This is the main body of a transformer case, standing or in a 3U rack. x runs from mid-width away from the cover, y from the bezel's face. It fills y 30 to 660 and, with a flat 1.2 mm side cover, matches the bezel's 130 × 432 mm. The cover's M4 screws lie 8.5 mm from top and bottom, at y 38.5, 200, 361.5, 523 and 648.5. Top and bottom each take, at x ±32, 4 mm rivets (y 38.5), jig pins (y 460) and M4 screws (y 648.5); pins at x 37.5, y 160 and 360; rack-ear M4 threads at x ±22, y 60 and 90; 20 mm hooks at x ±45, entering at y 128, 318 and 568. A 20 × 3 mm tongue drops through the top's rear edge. A load plate welded between top and bottom brings 4.3 kN in shocks. The far broad side stays plain. 2000 a year.

One folded U forms the plain broad side, the top and the bottom. In shocks along or across the case, the load plate's 4.3 kN then enters top and bottom along their own planes, where sheet is stiff, and nothing has to pierce the broad side.

I use DC01, 1.5 mm, punched, bent and powder coated; 2000 a year doesn't pay for a press tool. The U is 128.8 mm wide, so the cover brings it to 130.

Two 17 mm lips carry the cover. Their 5.4 mm holes take pressed-in M4 nuts. At 8.5 mm from the fold's outside, an 8 mm nut clears the bend, which ends at 2.7 mm. The rack-ear threads use the same nuts.

Rivets and panel screws get 7.5 mm countersinks, so top and bottom stay flush. Slots of 2.5 × 22 mm give the hooks 1 mm at each end, and a 22 × 3.5 mm notch passes the tongue. Cut edges that hands meet are broken by 0.2 mm.

CAD program (CadQuery, mm):

```python
"""Tray."""

import cadquery as cq

WIDTH = 130
DEPTH = 660
HEIGHT = 432
HALF = WIDTH / 2
BEZEL_DEPTH = 30
SHEET = 1.5  # tray, panels and bracket
COVER_T = 1.2
BEND_R = 1.2  # inside radius
EDGE_BREAK = 0.2  # brushed off the cut edges that a hand meets on the tray and both covers
FLANGE = 17  # lips and flanges, over the outside
SCREW_EDGE = 8.5  # from a fold's outside to its screws, so that the nuts clear the bend
CLINCH_HOLE = 5.4
SUNK_HEAD = 7.5  # countersunk screws and rivets
TRAY_SUNK_HOLE = 5.4  # each countersink leaves a land of 0.3 of its sheet
RIVET_HOLE = 4.1
RIVET_CONE = 120
LIP_X = COVER_T - HALF  # where the cover bears
BULKHEAD_SCREW_Y = 460
REAR_INSET = 3
REAR_Y = DEPTH - REAR_INSET
FRONT_SCREW_Y = BEZEL_DEPTH + SCREW_EDGE
REAR_SCREW_Y = REAR_Y - SCREW_EDGE
LIP_SCREW_PITCH = 161.5
LIP_SCREW_Y = [FRONT_SCREW_Y + k * LIP_SCREW_PITCH for k in range(4)] + [REAR_SCREW_Y]
LIP_SCREWS = [(y, z) for z in (SCREW_EDGE, HEIGHT - SCREW_EDGE) for y in LIP_SCREW_Y]
END_FIX_X = (-32, 32)  # rivets and screws through top and bottom
EAR_NUTS = [(x, y) for x in (-22, 22) for y in (60, 90)]  # for the ears of the rack kit
TRAY_SLOT = (2.5, 22)  # for the cap's hooks above, and for feet or lifting handles below
CAP_RIB_X = 45
CAP_HOOK_Y = (110, 300, 550)  # tips of the toes
CAP_HOOK = (20, 9)  # length and drop
CAP_TOE = 8
CAP_TONGUE = (20, 18)
TONGUE_NOTCH = (CAP_TONGUE[0] + 2, REAR_INSET + 0.5)  # in the tray
TRAY_SLOTS = [(side * CAP_RIB_X, y + CAP_HOOK[0] / 2 + CAP_TOE) for side in (-1, 1) for y in CAP_HOOK_Y]
RING_Y = 240
CORE_H = 67
WINDING_BUILD = (7.1, 4.75, 4.75)  # three layers of the enamelled wire in the eye, two on the rim and on each face
LAYERS = {  # build in the eye, on the rim and on each face, from the core outward
    "core wrap": (1.5, 1.5, 1.5),
    "secondary": WINDING_BUILD,
    "inner barrier": (0.5, 0.5, 0.5),
    "screen": (0.5, 0.5, 0.5),
    "outer barrier": (0.5, 0.5, 0.5),
    "primary": WINDING_BUILD,  # outermost, where it keeps 0.64 mH and 0.16 ohms against a surge when the core saturates
    "outer wrap": (0.5, 0.5, 0.5),
}
RING_HALF = CORE_H / 2 + sum(build[2] for build in LAYERS.values())
PAD_T = 3
PLATE_X = RING_HALF + PAD_T
PLATE_PINS = [(x, 12) for x in (-80, 120)]  # from the bolt and over the plate's face: pins locate it here while it is welded
TRAY_PINS = [(x, BULKHEAD_SCREW_Y) for x in END_FIX_X] + [(PLATE_X - z, RING_Y + x) for x, z in PLATE_PINS]


# bent sheet, open at the front, at the rear and between the lips
tray = (
    cq.Workplane("XZ", origin=(0, DEPTH, 0))
    .center((LIP_X + HALF) / 2, HEIGHT / 2)
    .rect(HALF - LIP_X, HEIGHT)
    .extrude(DEPTH - BEZEL_DEPTH)
    .edges("|Y")
    .fillet(BEND_R + SHEET)
    .faces("<Y or >Y")
    .shell(-SHEET)
)
opening = cq.Workplane("XY").box(4 * SHEET, 2 * DEPTH, HEIGHT - 2 * FLANGE).translate((LIP_X, DEPTH / 2, HEIGHT / 2))
notch = (  # notch for the cap's tongue
    cq.Workplane("XY")
    .box(*TONGUE_NOTCH, SHEET, centered=(True, False, False))
    .translate((0, DEPTH - TONGUE_NOTCH[1], HEIGHT - SHEET))
)
tray = tray.cut(opening).cut(notch)

# the cut edges, without the sheet's short corners and the long borders of the bends
tray = (
    tray.edges()
    .filter(lambda e: e.Length() > SHEET + EDGE_BREAK)
    .filter(lambda e: e.Length() < HEIGHT or FLANGE - 1 < e.Center().z < HEIGHT - FLANGE + 1)
    .chamfer(EDGE_BREAK)
)

tray = (
    tray.copyWorkplane(cq.Workplane("YZ", origin=(LIP_X, 0, 0)))
    .pushPoints(LIP_SCREWS)
    .circle(CLINCH_HOLE / 2)
    .cutBlind(SHEET)
)

# through top and bottom
tray = (
    tray.copyWorkplane(cq.Workplane("XY"))
    .pushPoints(TRAY_PINS)  # pins locate bulkhead and load plate here while they are welded
    .circle(RIVET_HOLE / 2)
    .cutBlind(HEIGHT)
    .copyWorkplane(cq.Workplane("XY"))
    .pushPoints(EAR_NUTS)
    .circle(CLINCH_HOLE / 2)
    .cutBlind(HEIGHT)
    .copyWorkplane(cq.Workplane("XY"))
    .pushPoints(TRAY_SLOTS)
    .rect(*TRAY_SLOT)
    .cutBlind(HEIGHT)
)
for z, way in ((0, -1), (HEIGHT, 1)):
    outside = cq.Workplane(cq.Plane(origin=(0, 0, z), xDir=(way, 0, 0), normal=(0, 0, way)))
    tray = (
        tray.copyWorkplane(outside)
        .pushPoints([(x, FRONT_SCREW_Y) for x in END_FIX_X])
        .cskHole(RIVET_HOLE, SUNK_HEAD, RIVET_CONE, depth=SHEET)
        .copyWorkplane(outside)
        .pushPoints([(x, REAR_SCREW_Y) for x in END_FIX_X])
        .cskHole(TRAY_SUNK_HOLE, SUNK_HEAD, 90, depth=SHEET)
    )

result = tray
```
